- Removable rear lid over two drives behind the pelvis of a walking exoskeleton. Service staff take it off to reach the circuit boards.
- Datum: the rim of the shell it closes is z = 0, z rearward; x from the middle, y up from the hip axis.
- Shell rim: 260 mm wide, from y = −50 up to y = 22, then narrowing to 218 mm at y = 70; lower corners of 48 mm radius, bends at y = 22 of 40 mm radius.
- Four M4 inserts, 6 mm deep, lie in the shell's rim at (±118, 34) and (±28, −43.5).
- Boards: their screw heads reach z = 3.3. Their spacers stand on the drives' plate, which lies bare between the boards at z = −12, from y = 42 to y = 62 in the middle.
- Above y = 70 the battery cover continues, with its rear face at z = 9 out to x = ±83. From there its corners slope off, to z = −3 at x = ±102 and z = −35 at x = ±109. Cables and air pass between the two.
- The therapist's knees may knock against it.
- 50 a year.

The lid carries no working load, only knocks. It is a shallow tray in printed PA12, painted, with a 1.6 mm skin.

Its rear face is level with the battery cover at z = 9. That leaves about 4 mm between the skin and the boards' screw heads, which alone wouldn't keep a knee off them: the upper side is free over 218 mm, and there flat PA12 (1700 MPa) would give 0.6 × 218² / (1700 × 1.6³) = 4 mm for each newton at first, so a few newtons would lay the skin on the heads. So an 8 mm foot stands under the skin at (0, 56) and ends 0.3 mm short of the drives' plate, and a 2 mm sheet of glass-fibre laminate, cut round the bosses, the foot and the end walls, is glued under the skin. It adds about 100 g. The sheet makes the skin over 30 times as stiff and the foot halves the free span. That leaves 0.6 × 109² / (30 × 1700 × 1.6³) = 0.034 mm for each newton, and the 2 mm then left hold off some 50 N. A harder knock comes to rest on the screw heads, whose spacers pass it on to the plate. The rear edge has a 0.9 mm chamfer, which keeps 1.6 mm of skin along the edge and 1.2 mm beside the upper two screw recesses. One of 2 mm would be too much over a square inner corner: it would leave 0.85 mm and under 0.1 mm there. Between its corners the upper side has no wall, which leaves the way open for cables and air, and it ends 0.4 mm short of the battery cover so that paint and print tolerance don't make the two bind. But the battery cover's corners slope off and the lid's don't, which would leave a hole up to 22 mm wide and 7 mm high at each upper corner, open to the boards and running on down the shell to z = −28. So each of these corners has a 1.6 mm end wall. It follows the cover's slope, 3 mm inside the cover's outline, and reaches down into the shell to z = −28, 0.6 mm clear of the shell's side.

Four 11 mm bosses stand on the shell's rim. Each has an 8.2 mm recess that leaves a 4 mm seat. An M4 × 10 screw then uses the insert's full 6 mm, and its head lies below the surface. The lid comes off from behind with nothing else dismantled.

The part in FreeCAD (millimetres), without the laminate sheet:

```python
"""Pelvis lid. Here z counts rearward from the hip axis: the shell's rim, z = 0 in the brief, lies at SHELL_Z."""

import math
import FreeCAD as App
import Part
from FreeCAD import Vector


def paired(points):
    """Each point and its twin across the y axis."""
    return [(k * x, y) for x, y in points for k in ((1, -1) if x else (1,))]


SKIN = 1.6
SEAT_T = 4
WAIST_Y = 70
SHOULDER_Y = 171
SHELL_Z = 164
BATTERY_COVER = [(WAIST_Y, 109, 173), (150, 128, 196), (SHOULDER_Y, 106, 190)]  # y, half width, rear face
PELVIS = [(130, -50, 48), (130, 22, 40), (109, WAIST_Y, 0)]
PELVIS_BOLTS = paired([(118, 34), (28, -43.5)])
# x, and z from the shell's rim: 3 inside the battery cover's outline, 0.6 clear of the shell's side, and let into the lid's skin and side
END_WALL = [(106.8, -28), (106.8, 0), (108.5, 0), (108.5, 8), (79, 8), (99.3, -5), (104.4, -28)]
CLEAR = {2: 2.4, 3: 3.4, 4: 4.5, 5: 5.5, 6: 6.6}


def posts(points, d, z0, z1):
    return [Part.makeCylinder(d / 2, z1 - z0, Vector(x, y, z0)) for x, y in points]


def slab(face, z0, z1):
    return face.translated(Vector(0, 0, z0)).extrude(Vector(0, 0, z1 - z0))


def outline(corners):
    """A closed outline through corners (x, y, radius)."""
    bends = []
    for before, (x, y, r), after in zip(corners[-1:] + corners[:-1], corners, corners[1:] + corners[:1]):
        p = Vector(x, y, 0)
        if not r:
            bends.append((p, None, p))
            continue
        a = (Vector(before[0], before[1], 0) - p).normalize()
        b = (Vector(after[0], after[1], 0) - p).normalize()
        half = a.getAngle(b) / 2
        run = r / math.tan(half)
        middle = p + (a + b).normalize() * (r / math.sin(half) - r)
        bends.append((p + a * run, middle, p + b * run))
    edges = []
    for before, (start, middle, end) in zip(bends[-1:] + bends[:-1], bends):
        edges.append(Part.LineSegment(before[2], start).toShape())
        if middle is not None:
            edges.append(Part.Arc(start, middle, end).toShape())
    return Part.Face(Part.Wire(edges))


def about_y(half):
    return half + [(-x, y, r) for x, y, r in half[::-1]]


def inset(corners, by):
    """The corners of an anticlockwise outline, moved inward."""
    moved = []
    for before, (x, y, r), after in zip(corners[-1:] + corners[:-1], corners, corners[1:] + corners[:1]):
        a = Vector(x - before[0], y - before[1], 0).normalize()
        b = Vector(after[0] - x, after[1] - y, 0).normalize()
        shift = Vector(-a.y - b.y, a.x + b.x, 0) * (by / (1 + a.dot(b)))
        moved.append((x + shift.x, y + shift.y, r and max(r - math.copysign(by, a.cross(b).z), 1.5)))
    return moved


def pelvis_tub(z0, z1, floor):
    """The wall round the sideways drives, open toward the battery cover."""
    tub = slab(outline(about_y(PELVIS)), z0, z1)
    rim = [e for e in tub.Edges if e.CenterOfMass.z > z1 - 0.01 and e.CenterOfMass.y < WAIST_Y - 1]
    tub = tub.makeChamfer(0.9, rim)
    tub = tub.cut(slab(outline(inset(about_y(PELVIS), SKIN)), z0, z1 - floor))
    half = PELVIS[-1][0] - SKIN
    tub = tub.cut(Part.makeBox(2 * half, 5, z1 - floor - z0, Vector(-half, WAIST_Y - 5, z0)))
    return tub.cut(Part.makeBox(300, 1.4, z1 - z0, Vector(-150, WAIST_Y - 0.4, z0)))


top = BATTERY_COVER[0][2]
adds = posts(PELVIS_BOLTS, 11, SHELL_Z, top - SKIN)
adds += posts([(0, 56)], 8, SHELL_Z - 12 + 0.3, top - SKIN)  # the foot, 0.3 short of the drives' plate; the laminate sheet is glued in round it
for k in (1, -1):
    points = [Vector(k * x, WAIST_Y - 0.4, SHELL_Z + z) for x, z in END_WALL]
    adds.append(Part.Face(Part.makePolygon(points + points[:1])).extrude(Vector(0, -SKIN, 0)))
lid = pelvis_tub(SHELL_Z, top, SKIN).multiFuse(adds).removeSplitter()

for hole in posts(PELVIS_BOLTS, CLEAR[4], SHELL_Z, top) + posts(PELVIS_BOLTS, 8.2, SHELL_Z + SEAT_T, top):
    lid = lid.cut(hole)

result = lid.removeSplitter()
Part.show(result)
```
